A patrol robot's wheel arm is sprung by a small coil-over damper. This part is the journal on which the damper's lower eye swivels.

- Damper eye: bore 10.0 mm, 10.0 mm wide. It must swivel freely by a few degrees, for years, in road spray.
- Arm: a flat lug 8.4 mm thick with an M6 thread right through it. The part stands on the lug's face.
- An M6 x 20 screw with a washer 1.6 mm thick and 12 mm across holds everything from the free side.
- On one of the arms a cover lies flat against the lug's far face, so the screw's tip must not come through.
- Load: 1,000 N across the eye at full compression, damping included.
- 400 a year.

The length decides this part. It must exceed the eye's 10.0 mm, or the washer would clamp the eye. It must also keep the screw's tip inside the lug: 20 - 1.6 - 8.4 = 10.0 mm is where the tip comes flush. At 10.55 mm the eye has 0.55 mm of side play and the tip stays 0.55 mm below the far face, with 7.85 mm of thread engaged.

The outside is 9.9 mm, for 0.1 mm of play in the eye, and the 6.2 mm bore centres it on the screw. With the load in the middle of the eye, 1,000 N x 5.3 mm bends the tube to about 66 MPa, and the eye bears on it with 10 MPa. C45 carries that easily and wears better than aluminium under a swivelling eye. It is turned, drilled and parted off from bar, then faced to length, since length is what matters. Zinc plating keeps off the rust.

The part in build123d (millimetres):

```python
"""Damper sleeve."""

import math
from build123d import *

DAMPER_EYE_W = 10


def segments(points, closed=True):
    """Lines (a, b) and arcs (a, b, middle, radius; + turns left) along corners given as (u, v) or (u, v, radius)."""
    spots, runs = [Vector(p[0], p[1]) for p in points], []
    for k, p in enumerate(points):
        here, radius = spots[k], p[2] if len(p) > 2 else 0
        if not radius or not closed and k in (0, len(points) - 1):
            runs.append((here, here))
            continue
        back, on = (spots[k - 1] - here).normalized(), (spots[(k + 1) % len(spots)] - here).normalized()
        half = math.acos(back.dot(on)) / 2
        middle = here + (back + on).normalized() * radius * (1 / math.sin(half) - 1)
        runs.append((here + back * radius / math.tan(half), here + on * radius / math.tan(half), middle, math.copysign(radius, on.cross(back).Z)))
    out = []
    for k, run in enumerate(runs):
        out += [run] * (len(run) > 2)
        after = runs[(k + 1) % len(runs)][0]
        if (closed or k < len(runs) - 1) and (after - run[1]).length > 1e-6:
            out.append((run[1], after))
    return out


def wire(points):
    return Wire([Edge.make_three_point_arc(s[0], s[2], s[1]) if len(s) > 2 else Edge.make_line(*s) for s in segments(points)])


def turned(profile):
    """A body of revolution about z from (diameter, z) or (diameter, z, radius)."""
    return Solid.revolve(Plane.XZ * Face(wire([(p[0] / 2, *p[1:]) for p in profile])), 360, Axis.Z)


DAMPER_SLEEVE_L = DAMPER_EYE_W + 0.55  # the eye's side play; the screw's tip stays as far below the lug's far face
DAMPER_SLEEVE = ([(9.9, 0), (9.9, DAMPER_SLEEVE_L)], [(6.2, 0), (6.2, DAMPER_SLEEVE_L)])


def lathed(shape):
    return turned([*shape[0], *shape[1][::-1]])


shape = DAMPER_SLEEVE

with BuildPart() as piece:
    add(lathed(shape))

result = piece.part
```
